Fitters reach the plugs inside our robot's elbow through an opening in its back. It needs a cover, 300 a year.

From the elbow's midline (y) and its pivot axis (z), in mm: the opening runs from y −35 to 35 and z 54 to 178, with corners of radius 10. The milled flat round it is about 82 wide below z 66 and 100 wide above, between z 30 and 190. M4 threads stand at y ±24, z 48, and at y ±41, z 84, 132 and 180. A 1 mm rubber gasket with your outline goes underneath and is squeezed to 0.8.

The cover carries no load, but it rides on a fast arm, so each gram counts. It is seen from outside, handled at service, and must keep out dust and oil mist.

A flat sheet does this job, since the housing's face is already milled flat. In 3 mm 5052 aluminium the cover weighs 12,700 mm² × 3 mm × 2.7 g/cm³ = 103 g; the same plate in steel would be about 300 g.

It is laser cut, tumbled so that its edges don't cut hands, and painted.

The outline is 92 wide and 143 high. It laps the opening by 11 mm at the sides and 8 mm at the top. The lower corners slope in to 64 wide, because the flat narrows there; where the slope meets the sides, the cover still overhangs the flat by a few millimetres. Eight 4.5 mm holes match the threads.

Along the sides the screws are 48 mm apart. The top edge spans 82 mm without one, so that is where I would look first for a leak.

CAD program (CadQuery, mm):

```python
"""Rear cover."""

import cadquery as cq

COVER_T = 3
CLEARANCE = {3: 3.4, 4: 4.5, 5: 5.5, 6: 6.6, 8: 9, 10: 11}


def grid(xs, ys):
    return [(x, y) for x in xs for y in ys]


HATCH = [(-32, 43, 6), (32, 43, 6), (46, 66, 10), (46, 186, 6), (-46, 186, 6), (-46, 66, 10)]
HATCH_SCREWS = grid((-24, 24), (48,)) + grid((-41, 41), (84, 132, 180))
size = 4

plate = cq.Workplane("XY").polyline([c[:2] for c in HATCH]).close().extrude(COVER_T)
for x, y, radius in HATCH:
    corner = cq.selectors.NearestToPointSelector((x, y, COVER_T / 2))
    plate = plate.edges("|Z").edges(corner).fillet(radius)

result = (
    plate.faces(">Z")
    .workplane(origin=(0, 0, COVER_T))
    .pushPoints(HATCH_SCREWS)
    .hole(CLEARANCE[size])
)
```
